- Fixed cover over the front end of a recess in a mower's top shell. Datum: the ground under the body's middle, nose toward −y.
- Recess in plan, half width at y: 0 at −201, 24 at −194, 43 at −177, 58 at −151, 69 at −122 mm. Its rim is bevelled from 6 mm below the skin, and is 2 to 3 mm farther out at the skin.
- Recess floor: z = 191, 3 mm thick, with two 4.6 mm screw holes at (±22, −146), reached from below, and a drain at (0, −190) that must stay open.
- Surrounding skin, on the centre line: z = 182, 218 and 244 at y = −240, −160 and −80; it falls sideways by 47 × (x/200)².
- A hinged hatch, also 2 mm proud of the skin, begins at y = −122 and needs a free edge. It turns about a pin at y = −109, z = 225, so its front edge swings forward and down as it opens.
- Carries only hand pressure. Full sun and rain.
- 12,000 a year.

This is a visible piece with almost no load, so colour and shape in years of sun decide the material: ASA. It is a shell 2.7 mm thick that follows the curve of the skin around it and stands 2 mm proud, so small differences in height between the two mouldings do not show as a step in the wrong direction.

Its edge keeps 1.5 mm inside the recess's outline, which leaves about 4 mm open at the skin, where the rim is bevelled. The rear edge is straight and ends at y = −125, 3 mm ahead of the hatch. As the hatch opens, its front corner passes this edge with 1.1 mm to spare. With the edge at −124 only 0.25 mm would be left, and cover and hinge can each shift 0.2 mm on their screws, 0.4 mm together.

Two posts, 8.4 mm across, reach about 30 mm down to the recess floor and take thread-forming screws from below, so the outside has no holes. At the root their walls are 3.3 mm, thicker than the shell, so each post leaves a sink mark on top, which a smooth face would show. The mould therefore has an eroded texture of about Ra 3 µm on the top face to mask them. Thinner posts are no cure: the screw needs the 8.4 mm at the tip, and the draft only adds to it toward the root. Nothing else touches the floor, and rain that enters at the edge runs to the drain. The gate sits in the straight rear edge, where the hatch's gap hides its mark.

The model, in build123d:

```python
"""Tip insert."""

import math
from functools import cache
from itertools import accumulate
from build123d import *

DRAFT = math.tan(math.radians(0.7))  # bosses, ribs and pockets
PILOT = 3.3
BOSS = 8.4
ROOF = [(-320, 136, 46, 3, 5), (-240, 182, 46, 13, -3), (-160, 218, 47, 19, -10), (-80, 244, 47, 21, -16), (0, 261, 43, 19, -11),
        (80, 270, 34, 12, 2), (160, 265, 26, 5, 12), (240, 232, 21, 2, 12), (320, 163, 18, 2, -1)]
CROWN_X = 200
STRIP = [(0, -201), (24, -194), (43, -177), (58, -151), (69, -122), (85, -50), (94, 30), (98, 86), (101, 180), (101, 250), (100, 325)]
STRIP_Z = 240
STRIP_GAP = 1.5
PROUD = 2
COVER = 2.7
TIP_END = -125  # clear of the hatch's front corner as it swings
TIP_FLOOR = 191
TIP_SCREW = (22, -146)


def both(points):
    """Each place and its mirror image across the middle."""
    return [(s * p[0], *p[1:]) for p in points for s in (1, -1)]


def cone(at, z0, d0, z1, d1):
    (z0, d0), (z1, d1) = sorted([(z0, d0), (z1, d1)])
    base = Plane((at[0], at[1], z0))
    return Solid.make_cylinder(d0 / 2, z1 - z0, base) if d0 == d1 else Solid.make_cone(d0 / 2, d1 / 2, z1 - z0, base)


def boss(at, d, tip, root, draft=DRAFT):
    """d across at its tip, and wider by the draft toward its root."""
    return cone(at, tip, d, root, d + 2 * draft * abs(root - tip))


def pilot(at, mouth, end, d=PILOT):
    """A drafted hole for a thread-forming screw."""
    return cone(at, mouth, d, end, d - 2 * DRAFT * abs(end - mouth))


def brick(x0, x1, y0, y1, z0, z1):
    return Solid.make_box(abs(x1 - x0), abs(y1 - y0), abs(z1 - z0), Plane((min(x0, x1), min(y0, y1), min(z0, z1))))


def fair(rows, column):
    """The batten curve through one column of evenly spaced rows."""
    step, v, n = rows[1][0] - rows[0][0], [r[column] for r in rows], len(rows)
    bend = [0] * n
    for _ in range(30):
        for k in range(1, n - 1):
            bend[k] = (6 * (v[k - 1] - 2 * v[k] + v[k + 1]) - bend[k - 1] - bend[k + 1]) / 4

    def at(y):
        k = min(max(int((y - rows[0][0]) // step), 0), n - 2)
        t = (y - rows[k][0]) / step
        return v[k] * (1 - t) + v[k + 1] * t + (((1 - t) ** 3 - (1 - t)) * bend[k] + (t ** 3 - t) * bend[k + 1]) / 6
    return at


spine, fall, haunch, shoulder = (fair(ROOF, k) for k in (1, 2, 3, 4))


def steep(y):
    return math.hypot(1, spine(y + 0.5) - spine(y - 0.5))


def smooth(points):
    return Edge.make_spline(points, parameters=list(range(len(points))))


@cache
def crown(depth, half=135):
    """The middle of the roof alone, so far under the skin: the cover is cut from it."""
    sections = []
    for y in range(-240, 331, 30):
        top = [(x, y, spine(y) - fall(y) * (x / CROWN_X) ** 2 - depth * steep(y)) for x in (-half, 0, half)]
        sections.append(Wire([smooth(top), *Wire.make_polygon([top[-1], (half, y, 110), (-half, y, 110), top[0]], close=False).edges()]))
    return Solid.make_loft(sections)


def strip_outline(grow, height):
    """The outline at height(x, y), grown by so much and by its draft."""
    line = [Vector(*p) for p in [*[(-x, y) for x, y in reversed(STRIP[1:])], *STRIP]]
    steps = [0, *accumulate((b - a).length for a, b in zip(line, line[1:]))]
    base = Edge.make_spline(line, parameters=steps)
    spots = [(p, base.tangent_at(p), z, grow + DRAFT * (z - STRIP_Z)) for p in line for z in [height(p.X, p.Y)]]
    points = [p + Vector(way.Y * out, -way.X * out, z) for p, way, z, out in spots]
    return Wire([Edge.make_spline(points, parameters=steps), Edge.make_line(points[-1], points[0])])


def cover_plan(y0, y1):
    return Solid.extrude(Face(strip_outline(DRAFT * (STRIP_Z - 165) - STRIP_GAP, lambda x, y: 165)), (0, 0, 135)) & brick(-150, 150, y0, y1, 160, 305)


def cover(y0, y1, hanging=(), hollows=()):
    """The cover from y0 to y1, with what hangs under it."""
    with BuildPart() as room:
        add(crown(COVER - PROUD))
        add(list(hanging), mode=Mode.SUBTRACT)
    with BuildPart() as skin:
        add(crown(-PROUD))
        add(cover_plan(y0, y1), mode=Mode.INTERSECT)
        add([room.part, *hollows], mode=Mode.SUBTRACT)
    return skin.part


def screw_posts(at, floor):
    return [boss(p, BOSS, floor, 260) - pilot(p, floor, 261) for p in both([at])]


with BuildPart() as tip:
    add(cover(STRIP[0][1] - 5, TIP_END, screw_posts(TIP_SCREW, TIP_FLOOR)))  # the top face is textured, to mask the posts' sink marks

result = tip.part
```
